This part fixes a propeller on top of a drone motor. Datum: the motor's flat top face, 21 mm in diameter, at z = 0.

From that face rises a centring neck of 8.96 mm diameter, 5 mm high. Round it are three M2.5 threads, 5 mm deep, at radius 7.4 and 120° apart. Air vents begin at radius 10.8 and must stay open.

The propeller's hub is 16 mm in diameter and 7 mm high, with a 5.1 mm bore. A recess in its underside is 9.1 mm wide and 3.5 mm deep. On top go a 1.5 mm washer and an M5 locknut 6.2 mm high. Crews change propellers on site with one spanner.

Thrust is 15 N upwards and torque 0.25 N m, at up to 7,700 rpm. Quantity: 1,600 a year.

Stud and seat must run true together, so they are one piece, turned from 7075-T6. That alloy also gives a strong M5 thread. By friction at a 6 mm radius and a coefficient of 0.15, 0.25 N m needs about 280 N of clamp, or 20 MPa in the stud.

The body is 21 mm across, so the vents stay open. A 9 mm bore, 5.3 mm deep, fits the motor's neck and stops 0.3 mm clear of its top, so the faces meet first. The propeller sits 7.5 mm up, round a pilot of 8.9 mm.

Three scallops let the M2.5 screw heads down onto 3 mm of metal, below the propeller's seat. They leave only 0.4 mm to the bore beside each head, so the lands between them carry the load.

The thread starts 1 mm below the top of the hub, so the nut always clamps before it runs out of thread. The stud stands almost 5 mm above the nut.

The part in build123d (millimetres):

```python
"""Propeller carrier. The motor's top face, the brief's z = 0, is at z = 34 here."""

import math
from build123d import *

LEAD_IN = 0.3
CAP_TOP_Z = 34
CAP_TOP_D = 21
CARRIER_D, CARRIER_TOP_Z, CARRIER_BORE, CARRIER_BORE_DEPTH = CAP_TOP_D, 41.5, 9, 5.3
CARRIER_SCREW_R = 7.4
CARRIER_HOLE = 2.7
CARRIER_SEAT_Z = 37
SCALLOP_D = 5
CARRIER_SCREW_ANGLES = (0, 120, 240)
PROP_PILOT_D, PROP_PILOT_H = 8.9, 2.5
STUD_D = 5
STUD_TOP_Z = 61


def polar(r, angle):
    return r * math.cos(math.radians(angle)), r * math.sin(math.radians(angle))


CARRIER_HOLES = [polar(CARRIER_SCREW_R, angle) for angle in CARRIER_SCREW_ANGLES]
CARRIER_OUTSIDE = [(STUD_D / 2 - 0.5, STUD_TOP_Z), (STUD_D / 2, STUD_TOP_Z - 0.5), (STUD_D / 2, CARRIER_TOP_Z + PROP_PILOT_H),
                   (PROP_PILOT_D / 2 - LEAD_IN, CARRIER_TOP_Z + PROP_PILOT_H), (PROP_PILOT_D / 2, CARRIER_TOP_Z + PROP_PILOT_H - LEAD_IN),
                   (PROP_PILOT_D / 2, CARRIER_TOP_Z), (CARRIER_D / 2 - 1, CARRIER_TOP_Z), (CARRIER_D / 2, CARRIER_TOP_Z - 1), (CARRIER_D / 2, CAP_TOP_Z)]
CARRIER_INSIDE = [(CARRIER_BORE / 2 + LEAD_IN, CAP_TOP_Z), (CARRIER_BORE / 2, CAP_TOP_Z + LEAD_IN), (CARRIER_BORE / 2, CAP_TOP_Z + CARRIER_BORE_DEPTH)]

with BuildPart() as carrier:
    with BuildSketch(Plane.XZ):
        Polygon(*CARRIER_OUTSIDE[::-1], (0, STUD_TOP_Z), (0, CAP_TOP_Z + CARRIER_BORE_DEPTH), *CARRIER_INSIDE[::-1], align=None)
    revolve(axis=Axis.Z)
    with BuildSketch(Plane.XY.offset(CARRIER_SEAT_Z)):
        with PolarLocations(CARRIER_SCREW_R + SCALLOP_D / 2, len(CARRIER_HOLES)):
            SlotCenterToCenter(SCALLOP_D, SCALLOP_D)
    extrude(amount=CARRIER_TOP_Z - CARRIER_SEAT_Z, mode=Mode.SUBTRACT)
    with Locations(*CARRIER_HOLES):
        Hole(CARRIER_HOLE / 2, CARRIER_TOP_Z)

result = carrier.part
```
